Above each side frame of a crawler, one small roller holds up the returning belt. This part bears one end of that roller.
- It stands on the upper edge of a 6 mm frame wall, in line with it, in a notch 148 mm long with 6 mm corner radii. It is welded there.
- The roller's shaft butts against its inner face. An M14 bolt with a 28 mm washer holds it, 41 mm above that edge and midway along the notch.
- The belt's inner face runs about 105 mm above the edge and may sag.
- Load: the upper run weighs about 35 kg. Allowing three times that for shaking, the roller brings 1 kN, half to each end.
- Mud and stones; 800 a year.

Half a kilonewton is little for any plate, so the wall it stands on sets the thickness: 6 mm S355, flush on both faces and welded along the joint. Laser cutting gives profile and bolt hole in one pass.

The foot is 136 mm long. That leaves 6 mm at each end of the notch, so the ear sits on the straight edge and stays off the corner radii. From there one arc rises to 74 mm, a little more than a half circle, with no corner turned toward the belt. The top stays about 31 mm below the belt's inner face.

The hole is 15.5 mm, which gives the M14 bolt some play for welding errors. Above it there is still 25 mm of plate, and the washer lies fully on the ear.

The model, in FreeCAD:

```python
"""Carrier ear."""

import FreeCAD as App
import Part
from FreeCAD import Vector

WALL_T = 6
CARRIER_Z = 345
EAR_Z = 304
EAR_W = 136
EAR_TOP = 378
AXLE_HOLE = 15.5

right = Vector(EAR_W / 2, 0, -WALL_T / 2)
top = Vector(0, EAR_TOP - EAR_Z, -WALL_T / 2)
left = Vector(-EAR_W / 2, 0, -WALL_T / 2)

arc = Part.Arc(right, top, left).toShape()
line = Part.LineSegment(left, right).toShape()
ear = Part.Face(Part.Wire([arc, line])).extrude(Vector(0, 0, WALL_T))

hole = Part.makeCylinder(
    AXLE_HOLE / 2, WALL_T + 2, Vector(0, CARRIER_Z - EAR_Z, -WALL_T / 2 - 1)
)
ear = ear.cut(hole)

result = ear
Part.show(result)
```
